- Carries a small robot's turning head, and leads its cables down into the body.
- Datum: neck axis; y backward; heights from the shoulder axis.
- Stands on a metal plate, top at 14.8, with M2 threads at (±10.8, −9) and (±5.3, 13.3). The plate is open below the neck.
- Body shell: underside at 18, with a hole of radius 11.35 round the neck.
- Head shells: two half plates close round the neck from front and back, 1.9 mm thick at their edges, mid-height 38.15, leaving a 17.6 mm round hole.
- Head servo: underside at 45; its shaft, a 4.8 mm spline with 20 teeth and an M2 thread, reaches down to 41.8 and must not turn. 0.22 N m.
- Three leads pass inside, one with a plug 8.6 x 1.8 mm.
- The head turns 90° each way. A fall puts about 200 N on the face, at height 50.
- 2,000 a year.

A fall would break the servo's shaft if it held the head alone. The post therefore has a groove, 2.3 mm high and 17.4 mm across at its bottom, in which the head's half plates run with 0.1 mm of play round the post. Above and below them the play is 0.2 mm at their edges, and 0.1 mm at the front and back of the post, where draft has thickened them to 2.1 mm. Acetal slides on the shells without grease.

The post is a tube, 22.2 mm outside and 18.4 mm inside at its foot. The fall bends it there with 200 x 32 = 6,400 N mm; on 560 mm³ that is 11 MPa, low for acetal, though the flange sees more.

A bridge, 7.2 mm wide and 4 mm thick, crosses the top. Its hub grips the servo's spline over 2.8 mm, and a screw from below holds the shaft. The plug and leads pass on both sides of the bridge, close to the axis, where turning moves them least.

A 2.8 mm flange takes four countersunk screws and stays under the body shell. The part is injection moulded; two slides form the groove.

The part in build123d (millimetres):

```python
"""Neck post."""

import math
from build123d import *

SPLINE_TEETH = 25
CLEAR_M2 = 2.2
SINK_D = 3.9
DRAFT = 1
DECK_Z = 10.8
DECK_THICK = 4
DECK_TOP = DECK_Z + DECK_THICK
NECK_SCREWS = [(s * x, y) for s in (1, -1) for x, y in ((10.8, -9), (5.3, 13.3))]  # about the neck's axis
NECK_D, NECK_TOP, NECK_BRIDGE, NECK_FOOT = 22, 41.5, 4, 2.8
GROOVE_D, GROOVE_Z, GROOVE_W, NECK_THROAT = 17.4, 37, 2.3, 14.4  # the neck's bearing: a shelf of each head shell runs in the post's groove
HEAD_SERVO_Z = NECK_TOP + 3.5
ADD = Mode.ADD
CUT = Mode.SUBTRACT


def polar(r, degrees, about=(0, 0)):
    return about[0] + r * math.cos(math.radians(degrees)), about[1] + r * math.sin(math.radians(degrees))


def tan(degrees):
    return math.tan(math.radians(degrees))


def rect(x0, x1, y0, y1, r=0):
    return [(x0, y0, r), (x1, y0, r), (x1, y1, r), (x0, y1, r)]


def mirror_x(half):
    return [*half, *((-x, *rest) for x, *rest in reversed(half) if x)]


def corners(points, inset=0):
    """Each corner (x, y, radius) of an outline moved in by inset, as the start, middle and end of its arc."""
    spots = [Vector(*p[:2]) for p in points]
    hand = math.copysign(1, sum(a.cross(b).Z for a, b in zip(spots, spots[1:] + spots[:1])))
    arcs = []
    for k, spot in enumerate(spots):
        a, b = (spot - spots[k - 1]).normalized(), (spots[(k + 1) % len(spots)] - spot).normalized()
        turn = math.atan2(a.cross(b).Z, a.dot(b))
        inward = Vector(-a.Y - b.Y, a.X + b.X).normalized() * hand
        spot += inward * (inset / math.cos(turn / 2))
        convex = math.copysign(1, turn * hand)
        r = max(points[k][2] - convex * inset, 0.2) if points[k][2:] and points[k][2] else 0
        reach = r * abs(math.tan(turn / 2))
        arcs.append((spot - a * reach, spot + inward * (convex * r * (1 / math.cos(turn / 2) - 1)), spot + b * reach))
    return arcs


def outline(points, z=0, inset=0, plane=Plane.XY):
    """A sketch of straight lines with rounded corners, at height z over the plane."""
    arcs, edges = corners(points, inset), []
    for (start, middle, end), following in zip(arcs, arcs[1:] + arcs[:1]):
        if (end - start).length > 1e-6:
            edges.append(Edge.make_three_point_arc(start, middle, end))
        if (following[0] - end).length > 1e-4:
            edges.append(Edge.make_line(end, following[0]))
    return Face(Wire(edges)).moved(plane.offset(z).location)


def pad(points, z0, z1, draft=0, inset=0, plane=Plane.XY, mode=ADD):
    """Extrudes an outline from z0 to z1; with draft it narrows on the way."""
    foot = outline(points, z0, inset, plane)
    if not draft:
        return extrude(foot, abs(z1 - z0), dir=plane.z_dir * math.copysign(1, z1 - z0), mode=mode)
    return loft([foot, outline(points, z1, inset + abs(z1 - z0) * tan(draft), plane)], ruled=True, mode=mode)


def rounds(spots, d, z0, z1, draft=0, plane=Plane.XY, mode=ADD):
    """Bosses or holes of diameter d at z0, narrowing by draft toward z1."""
    height, way = abs(z1 - z0), plane.z_dir * math.copysign(1, z1 - z0)
    seats = [Plane(plane.from_local_coords((x, y, z0)), plane.x_dir, way) for x, y in spots]
    add([Solid.make_cone(d / 2, d / 2 - height * tan(draft), height, s) if draft else Solid.make_cylinder(d / 2, height, s) for s in seats], mode=mode)


def holes(spots, d, z0, z1, draft=0, plane=Plane.XY):
    rounds(spots, d, z0, z1, draft, plane, CUT)


def lathe(profile, at=(0, 0), mode=ADD):
    """Revolves (radius, z) points about an upright axis."""
    return revolve(outline(profile, plane=Plane((*at, 0), (1, 0, 0), (0, -1, 0))), Axis((*at, 0), (0, 0, 1)), mode=mode)


def serration(d, count=SPLINE_TEETH):
    return [polar(d / 2 - 0.25 * (k % 2), 180 * k / count) for k in range(2 * count)]


ORIGIN = [(0, 0)]
MICRO_SPLINE, MICRO_SPLINE_L = 4.8, 3.2     # 20 teeth
NECK_FLANGE = mirror_x([(14.4, -12.4, 3), (14.4, -2, 8), (8.6, 16.8, 3)])
NECK_BORE, NECK_SHOULDER = NECK_D + 0.2 - 2 * 1.9, GROOVE_Z - 1.5

hub, foot, under = HEAD_SERVO_Z - 0.4, DECK_TOP + NECK_FOOT, NECK_TOP - NECK_BRIDGE
with BuildPart() as ways:               # for the leads and their plugs, on both sides of the bridge
    rounds(ORIGIN, NECK_THROAT + 0.1, under, NECK_TOP, 0.6)
    pad(rect(-15, 15, -3.6, 3.6), NECK_TOP, under, 0.6, mode=CUT)
with BuildPart() as post:
    rounds(ORIGIN, NECK_D + 0.2, DECK_TOP, NECK_TOP, DRAFT)
    pad(NECK_FLANGE, DECK_TOP, foot, DRAFT)
    rounds(ORIGIN, NECK_D + 1, GROOVE_Z, GROOVE_Z + GROOVE_W, mode=CUT)
    rounds(ORIGIN, GROOVE_D, GROOVE_Z, GROOVE_Z + GROOVE_W)
    lathe([(0, DECK_TOP), (NECK_BORE / 2, DECK_TOP), (NECK_BORE / 2 - 0.3, NECK_SHOULDER - 2), (NECK_THROAT / 2 + 0.08, NECK_SHOULDER), (NECK_THROAT / 2 + 0.05, under), (0, under)], mode=CUT)
    add(ways.part, mode=CUT)
    rounds(ORIGIN, 7.1, NECK_TOP - 0.5, hub, 1)
    pad(serration(MICRO_SPLINE - 0.02, 20), HEAD_SERVO_Z - MICRO_SPLINE_L, hub, mode=CUT)
    holes(ORIGIN, CLEAR_M2, DECK_TOP, hub)
    holes(NECK_SCREWS, CLEAR_M2, DECK_TOP, foot)
    holes(NECK_SCREWS, SINK_D - 0.1, foot, foot - 0.8, 45)

result = post.part
```
